All the load current of a 63 A breaker flows through this part, which must pull in a plunger on short circuit.

Datum: plunger's axis and the fixed contact's flat face; x away from that face, z up, y toward the cover (mm).

- Pull in between 315 and 630 A against a 3 N spring.
- Carry 63 A for years; the whole breaker may lose 12 W.
- Surround the plunger's tube, 6.9 mm outside.
- Room: yoke's far leg at x 12, its back at z 7, case walls at y -7 and 7.
- Join the fixed contact on its face, z 0 to -6.5, y up to 5.8.
- Join a 3 mm round conductor lying along y at x 3, z -12, ending at y 6.5. Brazing electrodes reach this joint only beyond y 0.5.
- Air from -25 to +40 °C outside the case.
- 300,000 a year.

Pull grows with turns and heat falls with copper, and both compete for 12 mm of length. I take 3 mm round wire at 3.4 mm pitch. Two and a half turns fill 2.5 x 3.4 + 3 = 11.5 mm; three would need 13.2 mm. I estimate pickup near 410 A, still to be tested.

The wire runs at 63 / 7.07 = 9 A/mm². Its 110 mm have 0.0172 x 0.11 / 7.07 = 0.27 mΩ at 20 °C. If it runs at 100 °C, copper has 1.31 times as much, 0.35 mΩ, so it gives off 63² x 0.00035 = 1.4 W. That is acceptable within 12 W.

The coil is 7.2 mm inside, to clear the tube, and 13.2 mm outside, 0.4 mm from each wall and from the yoke's back.

The half turn brings the last end down the contact's face, where 6.5 mm of it is brazed. The first end bends down and runs beside the round conductor to y 6.5, so 6 mm of the joint is within reach of the electrodes.

It is bent from copper ETP wire, enamelled except at the joints.

The part in FreeCAD (millimetres):

```python
"""Series coil.

Built about the plunger's axis, with x and y opposite to the brief's:
the fixed contact's face is at x -4, the coil lies beyond it toward -x, and the cover is toward -y.
"""

import math

import FreeCAD as App
import Part
from FreeCAD import Vector

TONGUE_Z = 26.9
TONGUE_T = 1.6
TONGUE_TOP = TONGUE_Z + TONGUE_T
LAP_END = -16  # the lap on the round conductor ends here, 6 beyond where the electrodes begin to reach
MID = -9.5  # plane of the contacts
COIL_Z = 42
YOKE_X = (-17, -2)
YOKE_T = 1
WIRE = 3
WIRE_R = 4.5
COIL_R = 5.1
COIL_PITCH = 3.4
COIL_TURNS = 2.5
LOOP_X = (-7, -19)
LOOP_Z = TONGUE_TOP + WIRE / 2
FIXED_T = 1


def bent_path(r, *corners):
    edges = []
    start = corners[0]
    for before, corner, after in zip(corners, corners[1:], corners[2:]):
        u = (corner - before).normalize()
        v = (after - corner).normalize()
        half = u.getAngle(v) / 2
        setback = r * math.tan(half)
        p1 = corner - u * setback
        p2 = corner + v * setback
        middle = corner + (v - u).normalize() * (r / math.cos(half) - r)
        edges.append(Part.LineSegment(start, p1).toShape())
        edges.append(Part.Arc(p1, middle, p2).toShape())
        start = p2
    edges.append(Part.LineSegment(start, corners[-1]).toShape())
    return edges


TUBE_MOUTH = YOKE_X[1] - YOKE_T


def series_coil_path():
    """Lap along the round conductor, bend, riser, turns, and lead to the fixed contact."""
    x, lap, z = TUBE_MOUTH - FIXED_T - WIRE / 2 - COIL_PITCH * COIL_TURNS, LOOP_X[0] - WIRE, LOOP_Z - COIL_Z
    helix = Part.makeHelix(COIL_PITCH, COIL_PITCH * COIL_TURNS, COIL_R)
    helix.Placement = App.Placement(
        Vector(x, 0, 0), App.Rotation(Vector(0, 1, 0), Vector(0, 0, 1), Vector(1, 0, 0))
    )
    turns = helix.Edges[0]
    first, last = [v.Point for v in turns.Vertexes]
    lead = bent_path(
        WIRE_R,
        Vector(lap, LAP_END - MID, z),
        Vector(lap, COIL_R, z),
        Vector(x, COIL_R, -WIRE_R),
        first,
    )
    return [*lead, turns, Part.LineSegment(last, last - Vector(0, 0, 6.5)).toShape()]


d = WIRE
edges = series_coil_path()

path = Part.Wire(edges)
profile = Part.Wire(Part.Circle(edges[0].Vertexes[0].Point, Vector(0, 1, 0), d / 2).toShape())

result = path.makePipeShell([profile], True, False)
Part.show(result)
```
